A lifting cradle slides on four chromed columns of 44.9 mm diameter, and each column needs a guide that can be taken out whole; 240 a year. The guide hangs in a 67 mm hole through a pad 15 mm thick. With the pad's top as datum, a plate screwed on above has a recess 88.2 mm wide and 5.8 mm deep to hold the guide down. A disc of 60 mm diameter on the column's foot must meet the guide 200 mm below the datum, to end the stroke with up to 9 kN. A grease gun reaches in from one side at 115 mm below. The column may tilt with 1.5 kN·m. Parts to be held are two bushes 53 mm outside and 40 mm long, and a wiper 53 x 7 mm at the foot; the plate above holds the upper wiper. Paper dust is present.

Tilting is the load that counts, so the bushes go as far apart as the length allows: 157 mm between middles, or 9.6 kN on each. That presses a 45 x 40 mm bush with about 5 MPa.

The housing is turned from S355 hollow bar wide enough for its 88 mm collar; below the collar it is 66 mm outside, and it is 206 mm long in all. A bush seat is bored from each end, 53 mm wide, leaving a 6.5 mm wall. The lower seat is deeper, so that the wiper also fits and lies 1 mm inside the end; the disc then strikes steel and never the wiper.

The 88 mm collar is 6 mm thick against a 5.8 mm recess, so the plate clamps it. In the 67 mm hole the guide can first settle to its column. An M6 grease hole opens between the bushes, where the 48 mm bore leaves a ring of grease round the column.

CAD program (CadQuery, mm):

```python
"""Guide housing, with its foot at z = 0 and its collar up; the brief's datum, the pad's top, lies at z = 200.

COLUMN_Z, PEDESTAL_TOP, GUIDE_Z and GREASE_Z are heights above the ground.
"""

import cadquery as cq

STROKE = 150
COLUMN_Z = 215
PEDESTAL_TOP = 565
GUIDE_D, GUIDE_BORE, GUIDE_SEAT, COLLAR_D, COLLAR_T = 66, 48, 53, 88, 6
GUIDE_Z = COLUMN_Z + STROKE
GUIDE_L = PEDESTAL_TOP + COLLAR_T - GUIDE_Z
GUIDE_BUSH_L = 40
WIPER_H = 7
HEAD_SEAT, FOOT_SEAT = GUIDE_BUSH_L + 1, GUIDE_BUSH_L + WIPER_H + 1  # the lower seat takes a wiper too, which lies clear of the stop disc
GREASE_Z = 450
NIPPLE_D = 6
SLIP = 0.04
LEAD = 1


body, seat, bore, neck = (GUIDE_D - SLIP) / 2, GUIDE_SEAT / 2, GUIDE_BORE / 2, GUIDE_L - COLLAR_T
housing = (
    cq.Workplane("XZ")
    .polyline([
        (seat + 0.5, 0), (body - 2 * LEAD, 0), (body, 4 * LEAD), (body, neck),
        (COLLAR_D / 2, neck), (COLLAR_D / 2, GUIDE_L - 0.5), (COLLAR_D / 2 - 0.5, GUIDE_L),
        (seat + 0.5, GUIDE_L), (seat, GUIDE_L - 0.5), (seat, GUIDE_L - HEAD_SEAT),
        (bore, GUIDE_L - HEAD_SEAT), (bore, FOOT_SEAT), (seat, FOOT_SEAT), (seat, 0.5),
    ])
    .close()
    .revolve(360, (0, 0, 0), (0, 1, 0))
)
nipple = cq.Workplane("XZ").center(0, GREASE_Z - GUIDE_Z).circle(NIPPLE_D / 2).extrude(GUIDE_D)

result = housing.cut(nipple)
```
